An upright energy chain brings a lead to a lifting arm. Its fixed end stands on the carriage, held by this piece. Datum: the plane on which the chain's side lies, and the carriage plate's top.

- Carriage plate: two M6 threads, 40 mm apart across the chain's width, 35 mm from the datum plane toward the arm. On the other side the plate ends after 18 mm; toward the arm an opening starts at 87 mm.
- Chain end: 80 mm wide, 5 mm thick floor, two M6 screws on its middle line, 36 and 58 mm above the plate. No nuts can be reached behind.
- The chain's first pivot is 86 mm up; above it the links are 65 mm long and should be steadied.
- A snagged chain may pull with 200 N, 200 mm up.
- 120 per year, indoors.

The threads lie on the arm's side of the chain, and there is hardly any plate on the other. So this becomes an angle with its foot turned toward the arm. The foot is 52 mm long and ends well before the opening.

I cut it from 6 mm S235 and bend it once, with a 6 mm inside radius. It is 70 mm wide. A snagged chain bends it with 200 N x 200 mm = 40 N·m. The section modulus is 70 x 6² / 6 = 420 mm³, so the stress is 95 MPa.

The upright is 222 mm high, far above the two screws, so that the first two links above the pivot have a face to lean on. The chain's M6 screws go into threads in the upright, which gives six turns and needs no nuts. These are tapped after bending. The foot has two 6.6 mm holes, clear of the bend, and the part is zinc plated.

CAD program (CadQuery, mm):

```python
"""Chain post."""

import math
import cadquery as cq

TUBE = 200
PORTAL_TOP = 1880
SADDLE_T = 20
FOOT_T = 12
BEAM_BOTTOM = PORTAL_TOP + SADDLE_T + FOOT_T
BEAM_TOP = BEAM_BOTTOM + TUBE
PAD_T = 10
BLOCK_H = 36
SEAT_Z = BEAM_TOP + PAD_T
DECK_T = 20
DECK_UNDER = SEAT_Z + BLOCK_H
DECK_Z = DECK_UNDER + DECK_T
BRACKET_T, BRACKET_R, BRACKET_W, BRACKET_FOOT, BRACKET_X, BRACKET_PITCH = 6, 6, 70, 52, 222, 40
CHAIN_POST_H = 222
ARM_W = 200
LINK = 65
CHAIN_GAP = LINK * (1 + math.sqrt(2))
LIFT_LINKS, LIFT_CHAIN_Z, LIFT_CHAIN_HOLES = (22, 4), 1094, (28, 50)
CHAIN_POST_X = ARM_W / 2 + CHAIN_GAP
CHAIN_FIXED_Z = LIFT_CHAIN_Z + (LIFT_LINKS[0] - LIFT_LINKS[1]) * LINK
CLEAR = {4: 4.5, 5: 5.5, 6: 6.6, 8: 9, 10: 11, 12: 13.5, 16: 17.5}


def centred(size):
    return -size / 2, size / 2


BRACKET_SCREWS = [(BRACKET_X - CHAIN_POST_X, v) for v in centred(BRACKET_PITCH)]
CHAIN_POST_HOLES = [(0, CHAIN_FIXED_Z - DECK_Z - u) for u in LIFT_CHAIN_HOLES]
height = CHAIN_POST_H
d = 6
bend = BRACKET_R + BRACKET_T

post = (
    cq.Workplane("XZ")
    .moveTo(-BRACKET_FOOT, 0)
    .lineTo(-bend, 0)
    .tangentArcPoint((0, bend), relative=False)
    .lineTo(0, height)
    .lineTo(-BRACKET_T, height)
    .lineTo(-BRACKET_T, bend)
    .tangentArcPoint((-bend, BRACKET_T), relative=False)
    .lineTo(-BRACKET_FOOT, BRACKET_T)
    .close()
    .extrude(BRACKET_W / 2, both=True)
)

screw_holes = cq.Workplane("XY").pushPoints(BRACKET_SCREWS).circle(CLEAR[6] / 2).extrude(BRACKET_T)
chain_holes = cq.Workplane("YZ").pushPoints(CHAIN_POST_HOLES).circle(d / 2).extrude(-BRACKET_T)

result = post.cut(screw_holes).cut(chain_holes)
```
